At the end of each drone arm, this housing carries two motors back to back and their speed controllers. Datum: rotor axis and arm axis; x outward, z up.
- Arm tube: 50 mm outside, 44 inside, ending at x = -57, with 4.1 mm holes left, right and on top at x = -73.
- Lower motor: seat at z = -31, 30 mm pilot, four M4 on a 50 mm circle, lead grommet for a 22 x 11 mm slot at x = 64.
- The upper motor sits on a separate lid, 132 x 116 mm, centred at x = 9, with its underside at z = 28. Its M3 screws are at x = -50 and 68, y = ±51.
- Two controllers, 70 x 20 mm and 48 mm tall with plugs, at x = 9, y = ±43; M3 threads from below at ±28 mm along x. They need cooling.
- The motors lift 260 N together.
- Rain; 240 a year.

The housing has to carry motor thrust, shelter the controllers from rain and cool them. I mill it from solid 6061, which can do all three in one piece. At 240 a year a casting pattern would be hard to justify.

The walls are 2.5 mm and the floor 3 mm. The pocket is 56 mm deep, so 48 mm controllers fit with 8 mm to spare. They are screwed flat to the floor, which carries their heat to the outside. Countersunk screws keep the underside flush for the motor.

Laid bare on its 2.5 mm rim, the lid would let rain seep in, and a closed floor would hold the water round the controllers. So the lid is set in a bead of silicone sealant, laid inside the lid screws. It is a neutral-curing kind, which gives off no acid to attack the electronics. Whoever opens the housing cuts the bead and lays a new one. A 4 mm drain hole at x = 58, y = 42, clear of the motor, its grommet and the controllers, lets out what still gets in. It can't empty the pilot opening, where the lower motor's bearing lies below the floor; a curb 5 mm high round that opening keeps the floor's water out.

The pocket's corners have a 24 mm radius. A stout cutter can reach the bottom, and the metal left in each corner takes a lid screw without separate bosses.

A collar 32 mm long grips the tube with two M4 pinch screws and three rivets. At its mouth, 89 mm from the rotor axis, thrust makes 23 N m. The tube stops against the pod's wall, round a 46 mm opening for the leads.

The model, in CadQuery:

```python
"""Pod."""

import math
import cadquery as cq

LEAD_IN = 0.5
SLIP = 0.1  # play of a tube in its socket
PITCH = {3: 0.5, 4: 0.7, 5: 0.8, 6: 1, 8: 1.25, 12: 1.75}
CLEAR = {3: 3.4, 4: 4.5, 5: 5.5, 6: 6.6}
SINK_D = 6.8  # ISO 10642 M3
POINT = math.tan(math.radians(31))  # drill point of 118 degrees
TUBE_D = 50
TUBE_SEAT = 3
COLLAR_D = 55
COLLAR_WAY = 46
POD_COLLAR = 32
PINCH_W, PINCH_DEPTH, PINCH_Z, PINCH_BLEND, PINCH_SEAT = 18, 38, -32.5, 5.5, 8
PINCH_FROM_END, SLIT_W, SLIT_L, RIVET_FROM_END, RIVET_D = (6, 15), 1.5, 26, 16, 4
POD_IN, POD_OUT, POD_W, POD_H, POD_R = 57, 75, 116, 62, 8
POD_WALL, POD_FLOOR, POD_ROOM_R, LID_T, LID_SCREW_INSET = 2.5, 3, 24, 3, 7
POD_L, POD_MID, POD_TOP = POD_IN + POD_OUT, (POD_OUT - POD_IN) / 2, POD_H / 2 - LID_T
LEAD_X, LEAD_SLOT = 64, (11, 22)
DRIVER_Y = 43
DRIVER_SCREW_PITCH = 56
MOTOR_PCD = 50
MOTOR_PILOT = 30
PILOT_PLAY = 0.4
POD_DRAIN_D, POD_DRAIN_AT = 4, (58, 42)  # lets out what gets past the lid's sealant
CURB_D, CURB_H = 36, 5  # keeps water on the floor out of the lower motor's bearing

POD_MOUTH = -POD_IN - POD_COLLAR
LID_TAP = 9


def tap(d, depth):
    """Blind thread, with its core hole and drill point."""
    r, deep = (d - PITCH[d]) / 2, depth + 3 * PITCH[d]
    return (
        cq.Workplane("XZ")
        .polyline([(0, 0), (d / 2, 0), (d / 2, -depth), (r, -depth), (r, -deep), (0, -deep - r * POINT)])
        .close()
        .revolve(360, (0, 0, 0), (0, 1, 0))
        .val()
    )


def collar():
    """Collar with its pinch lug."""
    lug = (
        cq.Workplane("XY", origin=(POD_MOUTH, 0, -PINCH_DEPTH))
        .box(POD_COLLAR, PINCH_W, PINCH_DEPTH, centered=(False, True, False))
        .edges("|X and <Z")
        .fillet(2)
    )
    # inside corners between the round and the lug
    corner_z = -math.sqrt((COLLAR_D / 2) ** 2 - (PINCH_W / 2) ** 2)
    corners = cq.selectors.BoxSelector(
        (POD_MOUTH, -PINCH_W / 2 - 1, corner_z - 1), (-POD_IN, PINCH_W / 2 + 1, corner_z + 1)
    )
    return (
        cq.Workplane("YZ", origin=(POD_MOUTH, 0, 0))
        .circle(COLLAR_D / 2)
        .extrude(POD_COLLAR)
        .union(lug)
        .edges("|X")
        .edges(corners)
        .fillet(PINCH_BLEND)
    )


def finish_collar(body):
    """Tube seat, cable way, slit, pinch screws and rivet holes."""
    r, way_end = (TUBE_D + SLIP) / 2, POD_COLLAR + TUBE_SEAT + 1
    bore = (
        cq.Workplane("XY", origin=(POD_MOUTH, 0, 0))
        .polyline([
            (0, 0),
            (0, r + LEAD_IN),
            (LEAD_IN, r),
            (POD_COLLAR, r),
            (POD_COLLAR, COLLAR_WAY / 2),
            (way_end, COLLAR_WAY / 2),
            (way_end, 0),
        ])
        .close()
        .revolve(360, (0, 0, 0), (1, 0, 0))
    )
    slit = cq.Workplane("XY", origin=(POD_MOUTH, 0, -PINCH_DEPTH)).box(2 * SLIT_L, SLIT_W, PINCH_DEPTH)
    pinch = cq.Workplane("XZ", origin=(POD_MOUTH, -PINCH_W / 2, PINCH_Z)).pushPoints(
        [(d, 0) for d in PINCH_FROM_END]
    )
    rivet_x, rivet_r = POD_MOUTH + RIVET_FROM_END, (RIVET_D + SLIP) / 2
    side_rivets = cq.Workplane("XZ", origin=(rivet_x, 0, 0)).circle(rivet_r).extrude(COLLAR_D / 2, both=True)
    top_rivet = cq.Workplane("XY", origin=(rivet_x, 0, 0)).circle(rivet_r).extrude(COLLAR_D / 2)
    return (
        body.cut(bore)
        .cut(slit)
        .cut(pinch.circle(PINCH_SEAT / 2).extrude(PINCH_W))
        .cut(pinch.circle(CLEAR[4] / 2).extrude(-PINCH_W / 2))
        .cut(pinch.circle(4 / 2).extrude(-(PINCH_W + 1)))
        .cut(side_rivets)
        .cut(top_rivet)
    )


def pod_block(bottom, inset=0, radius=POD_R):
    """Rounded block from bottom up to the lid."""
    return (
        cq.Workplane("XY", origin=(POD_MID, 0, bottom))
        .box(POD_L - 2 * inset, POD_W - 2 * inset, POD_TOP - bottom, centered=(True, True, False))
        .edges("|Z")
        .fillet(radius)
    )


floor_z = POD_FLOOR - POD_H / 2
curb = cq.Workplane("XY", origin=(0, 0, floor_z)).circle(CURB_D / 2).extrude(CURB_H)

# Openings for a motor's pilot, its lead grommet and its screws, and the drain
floor_openings = (
    cq.Workplane("XY", origin=(0, 0, -POD_H / 2))
    .circle((MOTOR_PILOT + PILOT_PLAY) / 2)
    .pushPoints([(LEAD_X, 0)])
    .slot2D(LEAD_SLOT[1], LEAD_SLOT[0], 90)
    .polarArray(MOTOR_PCD / 2, 45, 360, 4)
    .circle(CLEAR[4] / 2)
    .pushPoints([POD_DRAIN_AT])
    .circle(POD_DRAIN_D / 2)
    .extrude(POD_H / 2)
)

lid_tap = tap(3, LID_TAP)
lid_holes = (
    cq.Workplane("XY", origin=(POD_MID, 0, POD_TOP))
    .rarray(POD_L - 2 * LID_SCREW_INSET, POD_W - 2 * LID_SCREW_INSET, 2, 2)
    .eachpoint(lambda place: lid_tap.moved(place), True)
)

underside = cq.Workplane(cq.Plane(origin=(POD_MID, 0, -POD_H / 2), xDir=(1, 0, 0), normal=(0, 0, -1)))

pod = (
    pod_block(-POD_H / 2)
    .union(collar())
    .cut(pod_block(floor_z, POD_WALL, POD_ROOM_R))
    .union(curb)
    .cut(floor_openings)
    .cut(lid_holes)
    .copyWorkplane(underside)
    .rarray(DRIVER_SCREW_PITCH, 2 * DRIVER_Y, 2, 2)
    .cskHole(CLEAR[3], SINK_D, 90)
)

result = finish_collar(pod)
```
